Behind fourteen magnets of alternating polarity, this ring closes the magnetic circuit of a flooded motor and carries them round at up to 8,400 rpm unloaded, and with up to 1.7 N m at speeds up to 4,000 rpm. With heights from the mounting face, the magnets are 30 mm long, end at 48.8, and have their backs on a 46.3 mm circle, which leaves room for coats and glue. An end cap 50 mm across carries the ring on a spigot of 46.36 mm, from 48.8 up to a shoulder at 51.3. From the spigot, fourteen teeth of the same diameter reach down between the magnets to 38.8. They have a groove 0.9 wide and 0.3 deep just below 48.8, which casting resin will fill to lock the two together. At the other end stands a fixed base, its rim at 10.8 and a lip 46 mm across up to 15; coarse sand must not get in there. The motor works in sea water, and 3,000 are built a year.

The ring has to conduct flux, which rules out aluminium and the common non-magnetic stainless steels. I use mild steel S235, turned from tube with bore and outside in one chucking for balance. Zinc and an epoxy e-coat all over protect it, since bare steel would rust and attack the aluminium cap.

The bore is 46.5 mm and the outside 50 mm, flush with the cap, which gives the flux a 1.75 mm wall. The length is 40 mm: one end seats on the cap's shoulder, the other stops 0.5 mm short of the base. It overlaps the base's lip by 3.7 mm with 0.25 mm of clearance a side before coating, to stop coarse sand.

A groove 0.9 mm wide and 0.3 mm deep faces the one in the cap, so the resin forms a locking ring. The wall there is still 1.45 mm. Bore ends have 0.3 mm lead-ins.

CAD program (FreeCAD, mm):

```python
"""Can."""

import FreeCAD as App
import Part
from FreeCAD import Vector

BODY_D = 50
EDGE = 0.2  # broken edges
LEAD_IN = 0.3
BASE_T = 10.8
RUNNING_GAP = 0.5
CAN_Z, CAN_L = BASE_T + RUNNING_GAP, 40
CAN_TOP = CAN_Z + CAN_L
CAN_BORE = 46.5
SPIGOT_L = 2.5
MAGNET_TOP = CAN_TOP - SPIGOT_L
KEY_W, KEY_DEPTH = 0.9, 0.3  # facing grooves in the can and the cap's teeth; casting resin fills them and locks the can on
KEY_Z = MAGNET_TOP - KEY_W


def make_can():
    """The steel ring that holds the magnets and returns their flux."""
    bore_r, body_r = CAN_BORE / 2, BODY_D / 2
    section = [
        (bore_r, CAN_Z + LEAD_IN), (bore_r + LEAD_IN, CAN_Z),
        (body_r - EDGE, CAN_Z), (body_r, CAN_Z + EDGE),
        (body_r, CAN_TOP - EDGE), (body_r - EDGE, CAN_TOP),
        (bore_r + LEAD_IN, CAN_TOP), (bore_r, CAN_TOP - LEAD_IN),
        (bore_r, MAGNET_TOP), (bore_r + KEY_DEPTH, MAGNET_TOP),
        (bore_r + KEY_DEPTH, KEY_Z), (bore_r, KEY_Z),
    ]
    points = [Vector(r, 0, z) for r, z in section]
    face = Part.Face(Part.makePolygon(points + points[:1]))
    return face.revolve(Vector(0, 0, 0), Vector(0, 0, 1), 360)


result = make_can()
Part.show(result)
```
